- Joins a test hand to the top of its desk pedestal.
- Datum: centre of the pedestal's top face, z up, x toward the back of the hand.
- Pedestal: top 50 mm square. Four M3 screws come up through it on a 30 mm square and must find threads here.
- Hand: its tenon is 19.6 mm wide in y and rests at z 9. The rest of the palm begins at z 23.2.
- Two more M3 screws pass from the pedestal into the tenon at x 0, y ±5.
- Load: up to 52 N in x with all fingers stalled, 175 mm above the datum.
- Dry room, 10 to 35 °C.
- 20 a year.

The load gives 52 × 172 = 8,940 N mm at the foot of whatever stands on the flange. I make that an upright 15 mm thick and 47 mm wide: 8,940 / (47 × 15² / 6) is about 5 MPa, low enough for PLA pulled across its layers. It can therefore be filament-printed on its flange.

The flange is 47 mm square and 3 mm thick, with 4 mm holes for short heat-set M3 inserts, because the screws come from below. A slot 20 mm wide, with its floor at z 9, takes the tenon with 0.2 mm on each side and keeps the hand from turning. Two 3.4 mm holes let the tenon's screws through. The upright's two ends reach z 23, just under the palm; its middle 35 mm stops at z 20.6. 1 mm fillets ease its foot.

CAD program (CadQuery, mm):

```python
"""Wrist adapter. z counts from the pedestal's foot: the brief's z 0 is z 92 here."""

import cadquery as cq

M3_HOLE = 3.4
INSERT_HOLE = 4
COLUMN_H = 92
FLANGE_W, FLANGE_T, FLANGE_PITCH = 47, 3, 30
UPRIGHT_T, UPRIGHT_TOP, TENON_W, TENON_Z, TENON_PITCH = 15, 115, 20, 101, 10
SEAT_W, SEAT_T, SEAT_CHAMFER = 35, 2.4, 0.6

top = COLUMN_H + FLANGE_T
seat_z = UPRIGHT_TOP - SEAT_T

flange = (
    cq.Workplane("XY", origin=(0, 0, COLUMN_H))
    .rect(FLANGE_W, FLANGE_W)
    .extrude(FLANGE_T)
    .edges("|Z")
    .fillet(5)
)
insert_holes = (
    cq.Workplane("XY", origin=(0, 0, COLUMN_H))
    .rarray(FLANGE_PITCH, FLANGE_PITCH, 2, 2)
    .circle(INSERT_HOLE / 2)
    .extrude(FLANGE_T)
)

upright = (
    cq.Workplane("XZ")
    .polyline([
        (-10, COLUMN_H),
        (10, COLUMN_H),
        (10, top),
        (UPRIGHT_T / 2, top),
        (UPRIGHT_T / 2, UPRIGHT_TOP),
        (-UPRIGHT_T / 2, UPRIGHT_TOP),
        (-UPRIGHT_T / 2, top),
        (-10, top),
    ])
    .close()
    .extrude(FLANGE_W / 2, both=True)
    .edges("|Y")
    .edges(cq.selectors.BoxSelector(
        (-UPRIGHT_T / 2 - 0.5, -1, top - 0.5),
        (UPRIGHT_T / 2 + 0.5, 1, top + 0.5),
    ))
    .fillet(1)
)

seat = (
    cq.Workplane("YZ")
    .polyline([
        (-TENON_W / 2, TENON_Z),
        (TENON_W / 2, TENON_Z),
        (TENON_W / 2, seat_z - SEAT_CHAMFER),
        (TENON_W / 2 + SEAT_CHAMFER, seat_z),
        (SEAT_W / 2, seat_z),
        (SEAT_W / 2, UPRIGHT_TOP),
        (-SEAT_W / 2, UPRIGHT_TOP),
        (-SEAT_W / 2, seat_z),
        (-TENON_W / 2 - SEAT_CHAMFER, seat_z),
        (-TENON_W / 2, seat_z - SEAT_CHAMFER),
    ])
    .close()
    .extrude(10, both=True)
)

result = flange.cut(insert_holes).union(upright).cut(seat)

for s in (1, -1):
    # beads beside the tenon
    bead = (
        cq.Workplane("XY")
        .box(UPRIGHT_T / 2 + 1, 2, seat_z - top, centered=(False, True, False))
        .translate((0, s * (TENON_W / 2 + 1), top))
    )
    bore = (
        cq.Workplane("XY", origin=(0, s * TENON_PITCH / 2, COLUMN_H))
        .circle(M3_HOLE / 2)
        .extrude(TENON_Z - COLUMN_H)
    )
    result = result.union(bead).cut(bore)
```
